Each actuator of a powered leg brace hangs by its tail on an 8 mm pin, and a load cell there measures its force. The part wanted joins pin and cell. It turns on a plain bush 8 x 10 x 10 mm in a clevis slot 10.4 mm wide, with 13 mm free round the pin's axis inside the slot. The load cell's face is 20 mm from that axis, and its M6 stud reaches 12 mm toward the pin; a 3 mm jam nut must fit on the stud, so that the actuator can be locked at any angle. The force is up to 1.9 kN, pushing or pulling. Thirty a year, indoors.

The eye ends 16 mm from the pin's axis, which leaves 4 mm for the jam nut and 8 mm of stud in the thread. The stud's tip stays 3 mm clear of the bush.

Flat bar 10 mm thick fits the slot with 0.4 mm to spare and matches the bush's length. Head and shank are both 20 mm wide, so the outline is one round end and two straight sides, quick to mill. Beside the 10 mm bore, 10 × 10 mm of 6061-T6 remains: 1,885 / 100 = 19 MPa. The M6 hole runs on into the bore, so the tap has a free way out and the thread is full to its end.

The model, in CadQuery:

```python
"""Tail eye."""

import cadquery as cq

EYE_WIDTH = 10
EYE_BORE = 10
TAIL_EYE = 20
JAM_ROOM = 4

head = 20
shank = 20
length = TAIL_EYE - JAM_ROOM

result = (
    cq.Workplane("XZ")
    .circle(head / 2)
    .extrude(EYE_WIDTH / 2, both=True)
    .moveTo(0, length / 2)
    .rect(shank, length)
    .extrude(EYE_WIDTH / 2, both=True)
    .copyWorkplane(cq.Workplane("XZ", origin=(0, -EYE_WIDTH / 2, 0)))
    .cskHole(EYE_BORE, EYE_BORE + 0.6, 90)
    .copyWorkplane(cq.Workplane("XY", origin=(0, 0, length)))
    .hole(6, length)
)
```
